- Covers the outer part of a hollow steel rail along a vehicle's deck, so that the deck is level out to its edge.
- Datum: x inward from the rail's outer face, y from the end of a welded pad.
- The rail's top is 120 mm wide and lies 5 mm below the deck's surface. Two lengths of rail are butt-welded at y 2,390.
- Deck panels begin at x 80, and the next strip begins at y 2,822.
- In two of the four places a strap 3 mm thick laps the seam to the panel. It is screwed down at x 38 and x 99, y 2,520.
- Four positions, left and right of the vehicle and both ways from its middle: 160 a year.
- People step on it. It stays outdoors.
- Longest sheet in the shop: 3,000 mm.

With the rail under it, the strip hardly bends, so 5 mm is set by the level deck and not by strength. It is S355 sheet, cut by laser.

At 76 x 2,810 mm it leaves 4 mm to the panels and to the next strip, and 8 mm to the pad. It comes out of one sheet, with no joint of its own.

The 8 mm to the pad is room for a fillet weld across the pad's end: one with legs of 6 mm stops 2 mm short of the strip. With a gap of only 2 mm, that weld would reach 4 mm under the strip and hold it up. The rail's butt weld runs under the strip too, so the rail's designer is asked to have it ground flush across the whole 120 mm of the rail's top.

Four 11 mm holes for M10 screws lie on its middle line, at y 170, 970, 1,770 and 2,520. The last one also takes the strap's screw, and it is 130 mm past the rail's weld, so no thread is cut in the joint.

Because the holes are central and plain, the same strip can be turned over or round to fit all four places. That saves a left and a right version.

CAD program (CadQuery, mm):

```python
"""Edge strip 1: the first from the vehicle's middle, on the far right; turned over or round, it serves at the other three places.

X runs outward and Y along from the vehicle's middle, Z up from the rail's top: the brief's x is 1200 - X, and its y is Y - 230.
"""

import cadquery as cq

DECK_T = 5
SEAM = 4
PAD_GAP = 8  # room for the fillet weld across the pad's end, with legs of 6
FRAME_END = 6980
BULKHEAD_T = 10
RAIL_X = 1140
RAIL_W = 120
DECK_END, DECK_EDGE, STRIP_X = FRAME_END + BULKHEAD_T / 2, RAIL_X + RAIL_W / 2, 1122
END_PAD = (5865, 6150)
MIDDLE_PAD_L = 460
EDGE_STRIPS = ((MIDDLE_PAD_L / 2, 3050), (3050, END_PAD[0]), (END_PAD[1], DECK_END))
RAIL_SCREW_YS = [s * y for s in (-1, 1) for y in (400, 1200, 2000, 2750, 3300, 3600, 4235, 4870, 5170, 5720, 6400, 6910)]
STRIP_SCREW_X = 1162
CLEAR = {3: 3.4, 4: 4.5, 5: 5.5, 6: 6.6, 8: 9, 10: 11, 12: 13.5, 16: 17.5, 20: 22, 24: 26}

n = 1

y0, y1 = EDGE_STRIPS[n - 1]
x_min, x_max = STRIP_X + SEAM / 2, DECK_EDGE
y_min, y_max = y0 + PAD_GAP, y1 - SEAM / 2

result = (
    cq.Workplane("XY", origin=(x_min, y_min, 0))
    .box(x_max - x_min, y_max - y_min, DECK_T, centered=False)
    .edges("|Z")
    .fillet(4)
    .faces(">Z")
    .workplane(origin=(0, 0, DECK_T))
    .pushPoints([(STRIP_SCREW_X, y) for y in RAIL_SCREW_YS if y0 < y < y1])
    .hole(CLEAR[10])
)
```
